This is the hand of a small robot arm: it carries the jaw's servo and is itself the fixed finger. Datum: the roll axis at the rear face; y across, z up.

- Rear: a 21 mm disc with four pilots on a 15 mm circle, in line with y and z, for 2 mm screws. Its 0.8 mm wedge, 8 mm wide at the axis, opens 5° per flank downward.
- Jaw axis: along y, 28 mm ahead, z = 6.3. Jaw cheeks: insides at y = 23.5 and −18.5.
- Servo, from above: case 24.5 × 13.4 mm, shaft on the jaw axis toward +y, long end rearward. Ears y 8.8 to 11; holes 7.35 and 37.35 mm ahead, for 2.6 mm screws.
- Pivot stub: 7.9 mm, y −14.5 to −12.4; 9 mm washer and locknut inside.
- The jaw's tip, with an 11 mm wide notch, closes about 69 mm ahead at z = −11.
- Load: 75 g held, 7 N grip at stall.
- 5,000 a year.

One ABS moulding does both jobs: an open-topped box 26 mm square and 40 mm long holds the servo, and its 2 mm floor runs on as the finger. The core draws out of the top, and slides form the holes in the side and back walls.

The finger narrows to a tongue 10 mm wide, which fits the jaw's 11 mm notch, and ends at 71.5 mm. Three saw-tooth grooves, 0.5 mm deep, help it grip. The first groove is the weak point, with 1.5 mm left: 7 N × 8 mm / (10 × 1.5² / 6) = 15 MPa, well within ABS.

The servo's ears bear on the inside of the +y wall, screwed from outside. Opposite, a boss with an 8.2 mm bore takes the stub, with a pocket for washer and nut.

In the rear wall a closed pocket takes the disc's wedge. An 8 mm eye gives access to the disc's centre screw.

The model, in CadQuery:

```python
"""Gripper holder. The roll axis is X, the back face lies on x = 0, and the fixed finger points along -X."""

import math
import cadquery as cq

WALL = 2
DRAFT = 0.5
ROOT_R = 0.5
LEAD_IN = 0.3
SMALL_L = 24.5
SMALL_W = 13.4
SMALL_AX = 6.6
SMALL_PITCH = 30
SMALL_MID = SMALL_AX - SMALL_L / 2
SMALL_HOLES = [SMALL_MID - SMALL_PITCH / 2, SMALL_MID + SMALL_PITCH / 2]
SERVO_PLAY = 0.3
EYE_HOLE, EYE_PCD = 8, 15
DRIVE_SCREW = 2
SCREW_PLAY = 0.2
DISC_D = 21
KEY_H = 0.8
KEY_TAPER = 5
WALL_GAP = 5.5
PIVOT_GAP = 4.2
BEARING_D, BEARING_L, STUB_HOLE, NUT_POCKET_D = 12.6, 1.7, 8.2, 9.6
EAR_SCREW_HOLE = 2.8
GRIP_W, GRIP_H, GRIP_L, GRIP_R = 26, 26, 40, 2.5
FINGER_L, TONGUE_L, TONGUE_W, TONGUE_GROOVES, TONGUE_PITCH, TONGUE_DEPTH = 59, 71.5, 10, 3, 3.8, 0.5
JAW_X, JAW_Z = 28, GRIP_H / 2 - SMALL_W / 2
JAW_PIVOT_Y = -GRIP_W / 2 - WALL_GAP


def lean(depth, angle=DRAFT):
    """How far a drafted face leans over that depth."""
    return depth * math.tan(math.radians(angle))


def tub(length, width, radius, depth, origin, blend=0):
    """A drafted block of that size at the origin, which widens as it rises from it; blend rounds its floor's edges."""
    outline = cq.Sketch().rect(length, width).vertices().fillet(radius)
    block = cq.Workplane("XY", origin=origin).placeSketch(outline).extrude(depth, taper=-DRAFT)
    if blend:
        block = block.faces("<Z").edges().fillet(blend)
    return block


def key_pocket():
    """The closed pocket for a disc's key: round about the axis like the eye, and widening outward."""
    r, flank = EYE_HOLE / 2, math.radians(KEY_TAPER)
    root = (r * math.cos(flank), r * math.sin(flank))
    mouth = (root[0] + lean(DISC_D / 2 + root[1], KEY_TAPER), -DISC_D / 2)
    return (
        cq.Workplane("YZ")
        .moveTo(-root[0], root[1])
        .lineTo(-mouth[0], mouth[1])
        .lineTo(*mouth)
        .lineTo(*root)
        .threePointArc((0, r), (-root[0], root[1]))
        .close()
        .extrude(-KEY_H)
    )


def bearing(x, z, face_y):
    """The boss, the pocket for washer and locknut, and the bore of a pivot in a holder's near wall."""
    face = cq.Workplane("ZX", origin=(x, face_y, z))
    boss = face.circle(BEARING_D / 2).extrude(BEARING_L, taper=-2)
    pocket = face.workplane(offset=BEARING_L).circle(NUT_POCKET_D / 2).extrude(WALL, taper=-2)
    bore = face.circle(STUB_HOLE / 2).extrude(WALL)
    mouth = cq.Workplane(obj=cq.Solid.makeCone(
        STUB_HOLE / 2 + LEAD_IN, STUB_HOLE / 2 - 0.1, LEAD_IN + 0.1,
        cq.Vector(x, face_y, z), cq.Vector(0, 1, 0),
    ))
    return boss, [pocket, bore, mouth]


JAW_EAR_X = [-JAW_X - x for x in SMALL_HOLES]


def gripper_room():
    """The room between the gripper holder's walls, open to the top and the front."""
    return tub(2 * TONGUE_L, GRIP_W - 2 * WALL - 2 * lean(GRIP_H - WALL - SMALL_W), 0.8, GRIP_H - WALL,
               (-WALL - TONGUE_L, 0, WALL - GRIP_H / 2), ROOT_R)


floor, room, pocket = WALL - GRIP_H / 2, gripper_room(), key_pocket()
boss, hollows = bearing(-JAW_X, JAW_Z, JAW_PIVOT_Y + PIVOT_GAP)
window = tub(SMALL_L + SERVO_PLAY, 3 * WALL, 0.2, SMALL_W, (-JAW_X - SMALL_MID, GRIP_W / 2, GRIP_H / 2 - SMALL_W))

half = [(0, GRIP_W / 2), (-FINGER_L, GRIP_W / 2), (-FINGER_L, TONGUE_W / 2), (-TONGUE_L, TONGUE_W / 2)]
holder = (
    cq.Workplane("XY", origin=(0, 0, -GRIP_H / 2))
    .polyline(half + [(x, -y) for x, y in half[::-1]])
    .close()
    .extrude(GRIP_H)
    .edges("|Z")
    .fillet(GRIP_R)
)

# the walls end here, and the floor runs on
front = (
    cq.Workplane("XY", origin=(-GRIP_L - TONGUE_L, 0, floor))
    .box(TONGUE_L, 2 * GRIP_W, 2 * GRIP_H, centered=(False, True, False))
    .edges(">X and <Z")
    .fillet(1.5)
)
holder = holder.cut(front)
holder = holder.faces(">Z").edges("<X").fillet(1.5)
rim = holder.faces(">Z").edges("not <X")
holder = holder.faces("<Z").edges().add(rim).fillet(0.4)
holder = holder.cut(room).cut(window)

# saw-tooth grooves across the tongue
for k in range(TONGUE_GROOVES):
    groove = (
        cq.Workplane("XZ", origin=(-FINGER_L + 1 - k * TONGUE_PITCH, 0, floor))
        .polyline([(0, 0.1), (-TONGUE_PITCH, 0.1), (-TONGUE_PITCH, -TONGUE_DEPTH)])
        .close()
        .extrude(GRIP_W, both=True)
    )
    holder = holder.cut(groove)

ear_holes = (
    cq.Workplane("XZ")
    .pushPoints([(x, JAW_Z) for x in JAW_EAR_X])
    .circle(EAR_SCREW_HOLE / 2)
    .extrude(-GRIP_W)
)
holder = holder.cut(ear_holes).union(boss)
for hollow in hollows:
    holder = holder.cut(hollow)

# one hole for the centre screw, four for horn screws
eye = (
    cq.Workplane("YZ")
    .circle(EYE_HOLE / 2)
    .polarArray(EYE_PCD / 2, 0, 360, 4)
    .circle((DRIVE_SCREW + SCREW_PLAY) / 2)
    .extrude(-2 * WALL)
)
holder = holder.cut(eye)
holder = holder.cut(pocket)  # for the roll disc's key

result = holder
```
